- Carriage top of a covered linear stage: it links the runner block inside to a plate outside, around a fixed cover.
- Datum: the rail's underside, middle of the carriage; x along the rail, away from the motor, z up.
- Runner block: 39 mm wide, top at z = 35, M4 threads at x = ±15, y = ±15.5.
- Rail: 60 mm wide, top at z = 23.
- Cover: 61 mm wide, from z = 43.5 to 46.5, running right through.
- Outer plate: seat at z = 48, M5 screws at x = ±15, y = ±37; its groove takes a width of 86 mm.
- Two buffers, 10 mm across with 3 mm stems, on the motor-side face at y = ±23.5, z = 37.
- Sensor flags under both edges: M2.5 screws 7 mm apart at y = ±35, centred at x = -4.5 (negative side) and 12.
- Load: 75 N, at most 90 mm outside the seat, across the rail.
- 40 a year.

The load has to pass round the cover, so the section is a bridge: a web under the cover and a wing on each side. A 63 mm channel from z = 42.5 leaves 1 mm round the cover's sides and underside. The wings rise to 48 and hold the outer plate 1.5 mm above the cover.

That leaves 7.5 mm of web over the block. 75 N at 90 mm is 6.8 N m, or 91 N at each wing. At the block's edge, 17.5 mm inward, this gives 91 x 17.5 / (52 x 7.5² / 6) = 3 MPa. Even if it were only 7.5 mm thick all the way out, the wing would give 91 x 17.5³ / (3 x 69 000 x 52 x 7.5³ / 12) = 0.001 mm. Stiffness is ample. The M4 heads sink 4 mm into the web, out of the cover's way.

The underside starts at z = 23.5, clear of the rail, and a 39.1 mm channel centres the table on the block. It is milled from 6061, 52 mm long, with the same section from end to end.

The part in build123d (millimetres):

```python
"""Table."""

from dataclasses import dataclass, replace
from build123d import *

WAYS = {"+X": (1, 0, 0), "-X": (-1, 0, 0), "+Y": (0, 1, 0), "-Y": (0, -1, 0), "+Z": (0, 0, 1), "-Z": (0, 0, -1)}
BOTH = (-1, 1)
PITCH = {2: 0.4, 2.5: 0.45, 3: 0.5, 4: 0.7, 5: 0.8, 6: 1}
CLEARANCE = {2: 2.4, 2.5: 2.9, 3: 3.4, 4: 4.5, 5: 5.5, 6: 6.6}  # ISO 273, medium
COUNTERBORE = {3: 5.8, 4: 8, 5: 9.5, 6: 11}
SUNK_HEAD = 2.24  # ISO 10642: head over thread
DRILL_POINT = 0.3  # length of a 118 degree point over its diameter
FIT = 0.05  # play of a register
HERE = Location()


@dataclass(frozen=True)
class Holes:
    """Like holes, entered from the face that looks along side. size is the screw or pin that they are for."""
    side: str
    at: list
    size: float
    depth: float
    kind: str = "clear"  # clear, drill, ream or tap
    through: bool = True
    recess: float = 0  # depth of the counterbore
    sunk: bool = False
    fine: float = 0  # pitch, if not coarse

    @property
    def d(self):
        return CLEARANCE[self.size] if self.kind == "clear" else self.size

    @property
    def pitch(self):
        return self.fine or PITCH[self.size]

    @property
    def drill(self):
        if self.kind == "tap":
            return round((self.size - self.pitch) * 20) / 20
        return round(self.d - 0.2, 1) if self.kind == "ream" else self.d

    @property
    def drill_depth(self):
        return self.depth + (1.6 * self.pitch if self.kind == "tap" else 0.6 if self.kind == "ream" else 0)

    def frames(self, below=0):
        return [Location(Plane(p, z_dir=WAYS[self.side])) * Pos(0, 0, -below) for p in self.at]

    def seats(self):
        return self.frames(self.recess)

    def reversed(self):
        return replace(self, side={"+": "-", "-": "+"}[self.side[0]] + self.side[1])


def beneath(holes, upper, lower, depth, through=False):
    """The threads in the piece at lower that meet the clearance holes of the piece at upper."""
    frames = [lower.inverse() * upper * f for f in holes.frames(holes.depth)]
    side = max(WAYS, key=lambda name: frames[0].z_axis.direction.dot(Vector(WAYS[name])))
    return Holes(side, [tuple(round(v, 3) for v in f.position) for f in frames], holes.size, depth, "tap", through)


def grid(xs, ys, zs):
    return [(x, y, z) for x in xs for y in ys for z in zs]


def apart(span, middle=0):
    return middle - span / 2, middle + span / 2


BLOCK_WIDTH = 39
BLOCK_TOP = 35
BLOCK_SCREW_Y = apart(31)
TABLE_LENGTH, TABLE_WIDTH, TABLE_LOW, TABLE_TOP = 52, 86, 23.5, 48
TABLE_GAP, TABLE_WEB_TOP, TABLE_STEP, TABLE_STEP_TOP, TABLE_CORNER = 63, 42.5, 54, 27.5, 3.5
TABLE_PATTERN = (30, 74)
BUFFER_STEM = 3
FLAG_SHEET = 1
FLAG_X = {-1: -4.5, 1: 12}  # along the table, on its near and far wing


@dataclass(frozen=True)
class Block:
    """A runner block, which is the ball screw's nut too, and the web of the table that sits on it."""
    length: float
    web: float
    screw_x: tuple

    @property
    def back(self):
        return TABLE_LENGTH / 2 - self.web

    @property
    def screws(self):
        return Holes("+Z", grid(self.screw_x, BLOCK_SCREW_Y, [TABLE_WEB_TOP]), 4, TABLE_WEB_TOP - BLOCK_TOP, recess=4)

    @property
    def threads(self):
        return beneath(self.screws, HERE, HERE, 7.6)

    @property
    def buffers(self):
        return Holes("-X", grid([self.back], apart(47), [37]), BUFFER_STEM, BUFFER_STEM + 0.5, "drill", False)


LONG_BLOCK = Block(66, TABLE_LENGTH, apart(30))


def flag_at(side):
    return Location((FLAG_X[side], side * TABLE_WIDTH / 2, TABLE_LOW), (0, 0, 90 - 90 * side))


TABLE_THREADS = Holes("+Z", grid(*map(apart, TABLE_PATTERN), [TABLE_TOP]), 5, 10, "tap", False)
FLAG_SCREWS = Holes("-Z", grid(apart(7), [-8], [-FLAG_SHEET]), 2.5, FLAG_SHEET)
TABLE_FLAG_THREADS = [beneath(FLAG_SCREWS, flag_at(side), HERE, 5) for side in BOTH]
HANGING = (Align.CENTER, Align.CENTER, Align.MAX)
CUT = Mode.SUBTRACT


def slab(xs, ys, zs, mode=Mode.ADD):
    with Locations((min(xs), min(ys), min(zs))):
        Box(*(abs(b - a) for a, b in (xs, ys, zs)), align=Align.MIN, mode=mode)


def cut_holes(*tables):
    for h in tables:
        with Locations(*h.frames()):
            Cylinder(h.d / 2, h.depth, align=HANGING, mode=CUT)
            if h.recess:
                Cylinder(COUNTERBORE[h.size] / 2, h.recess, align=HANGING, mode=CUT)
            if h.sunk:
                Cone(0, SUNK_HEAD * h.size / 2, SUNK_HEAD * h.size / 2, align=HANGING, mode=CUT)
            if not h.through:
                Cylinder(h.drill / 2, h.drill_depth, align=HANGING, mode=CUT)
                with Locations((0, 0, -h.drill_depth)):
                    Cone(0, h.drill / 2, DRILL_POINT * h.drill, align=HANGING, mode=CUT)


def table_outline(block):
    with BuildSketch() as sketch:
        Rectangle(TABLE_LENGTH, TABLE_WIDTH)
        if block.web < TABLE_LENGTH:
            with Locations((-TABLE_LENGTH / 2, 0)):  # only for a web shorter than the table; here it runs the full length
                RectangleRounded(2 * (TABLE_LENGTH - block.web), TABLE_GAP, TABLE_CORNER, mode=CUT)
    return sketch.sketch


block = LONG_BLOCK

with BuildPart() as table:
    extrude(Pos(0, 0, TABLE_LOW) * table_outline(block), TABLE_TOP - TABLE_LOW)
    slab(apart(TABLE_LENGTH), apart(TABLE_GAP), (TABLE_WEB_TOP, TABLE_TOP), CUT)
    slab(apart(TABLE_LENGTH), apart(TABLE_STEP), (TABLE_LOW, TABLE_STEP_TOP), CUT)
    slab(apart(TABLE_LENGTH), apart(BLOCK_WIDTH + 2 * FIT), (TABLE_LOW, BLOCK_TOP), CUT)
    cut_holes(block.screws, block.buffers, TABLE_THREADS, *TABLE_FLAG_THREADS)

result = table.part
```
